A torch is raised and lowered by a toothed rack beside its two gas tubes. This piece ties the rack's lower end to the torch head.

Datum: the torch's axis on the head's top face.
- Head: brass, 22 mm in diameter.
- Tubes: 8 mm brass, at y = +6 and −6 mm, standing in the head and silver-brazed to it.
- Rack: 10 mm square, its end 4 mm above the datum, with an M4 thread at x = 17, y = 13.5 mm. The screw comes from below, and the rack must come off.
- The upper face meets the rack's guide as the end stop when the torch is fully raised.
- Load 30 N along the rack.
- Near a nozzle at 300 °C.
- One per machine, 400 a year.

A flat plate filling the 4 mm gap is enough, so it is laser-cut from C260 brass, which brazes to the tubes in the same heat as the head.

The outline is a 22 mm disc matching the head, drawn out in straight tangents to a 10 mm round eye at the rack's screw. The 4.2 mm hole there leaves 2.9 mm of metal around the M4 screw.

The tube holes are drilled after cutting, at 8.1 mm: the braze needs an even 0.05 mm gap all round.

Bending is greatest across the nearer tube hole, 18 mm along the arm from the screw. There 30 N gives 540 N mm on the 12.6 mm of metal beside the hole, 4 mm thick: about 16 MPa. That is low even for brass softened by brazing, and leaves margin for knocks against the stop.

The part in CadQuery (millimetres):

```python
"""Rack strap."""

import cadquery as cq
from math import acos, atan2, cos, degrees, hypot, radians, sin

BRAZE_GAP = 0.1
TUBE_D = 8
RACK_SCREW = (17, 13.5)
HEAD_D = 22
STRAP_T = 4
TUBE_Y = 6


def polar(r, angle, center=(0, 0)):
    return center[0] + r * cos(radians(angle)), center[1] + r * sin(radians(angle))


eye, small = RACK_SCREW, 5
heading = degrees(atan2(eye[1], eye[0]))
spread = degrees(acos((HEAD_D / 2 - small) / hypot(*eye)))
left, right = heading + spread, heading - spread

strap = (
    cq.Workplane("XY")
    .moveTo(*polar(HEAD_D / 2, right))
    .lineTo(*polar(small, right, eye))
    .threePointArc(polar(small, heading, eye), polar(small, left, eye))
    .lineTo(*polar(HEAD_D / 2, left))
    .threePointArc(polar(HEAD_D / 2, heading + 180), polar(HEAD_D / 2, right))
    .close()
    .extrude(STRAP_T)
)
strap = (
    strap.faces(">Z")
    .workplane(origin=(0, 0, STRAP_T))
    .pushPoints([(0, s * TUBE_Y) for s in (-1, 1)])
    .hole(TUBE_D + BRAZE_GAP)
)
strap = (
    strap.faces(">Z")
    .workplane(origin=(0, 0, STRAP_T))
    .pushPoints([eye])
    .hole(2 * 2.1)
)

result = strap
```
